This part passes the force of three nested compression springs to a pull rod, inside the balancer of a robot arm. Sixty are needed a year.

- The springs measure 245/187, 181/137 and 131/99 mm outside and inside. Their ends are ground flat. At full stroke they push with 27, 16 and 9 kN.
- Each spring must stay centred and must not touch its neighbour.
- The rod is 45 mm in diameter, comes from the springs' side and has an M20 thread in its end.
- The part enters through a 250 mm opening.
- At the rear end of the stroke, a lid stands 27 mm behind the seat of the smallest spring. The rod's screw needs room there too.
- The load changes between 24 and 52 kN in every cycle; the inside is dry.

I give each spring its own step, and each step centres the next spring out. A 96 mm plug guides the smallest, a 134 mm step the middle one and a 184 mm step the largest, all with 3 mm of play on the diameter. The steps are 6 mm high. The rim is 246 mm, which covers the largest spring and passes the 250 opening.

The steps also put the thickness where the bending is. The rim is 10 mm thick, and at the plug the plate has 22. Taken as a simple cantilever, the three forces give about 90 MPa there, which is moderate for C45.

An M20 screw clamps the piston to the rod through a 22 mm hole. Its head sits in a 34 mm counterbore and stands 4 mm proud, so the whole ends 26 mm behind the smallest spring's seat, inside the 27 allowed. It is turned from a sawn slug.

The model, in CadQuery:

```python
"""Piston."""

import cadquery as cq

CLEAR = {3: 3.4, 4: 4.5, 5: 5.5, 6: 6.6, 8: 9, 10: 11, 12: 13.5, 16: 17.5, 20: 22}
PISTON_T = 22
ROD_THREAD = 20
SPRINGS = {"outer": (245, 29, 7.5), "inner": (181, 22, 10.75), "core": (131, 16, 15.5)}   # outside, wire, active coils
PISTON_STEP = 6
CHAMFER = 0.6                  # lead-in on every edge
SPRING_BORE = {size: outside - 2 * wire for size, (outside, wire, _) in SPRINGS.items()}

outside = [
    (SPRING_BORE["core"] - 3, 22),
    (SPRING_BORE["inner"] - 3, PISTON_STEP),
    (SPRING_BORE["outer"] - 3, PISTON_STEP),
    (246, PISTON_T - 2 * PISTON_STEP),
]

piece = cq.Workplane("XY")
z = -22
for d, length in outside:
    step = (
        cq.Workplane("XY", origin=(0, 0, z))
        .circle(d / 2)
        .extrude(length)
        .faces("<Z")
        .edges()
        .chamfer(CHAMFER)
    )
    piece = step if z == -22 else piece.union(step)
    z += length

# rod screw's hole, with room for its head
piece = (
    piece.faces(">Z")
    .workplane(origin=(0, 0, PISTON_T))
    .cboreHole(CLEAR[ROD_THREAD], 34, PISTON_T - 6)
)

# rim and counterbore, then both ends of the screw hole
piece = piece.faces(">Z").edges().chamfer(CHAMFER)
piece = piece.edges(cq.selectors.RadiusNthSelector(0)).chamfer(CHAMFER)

result = piece
```
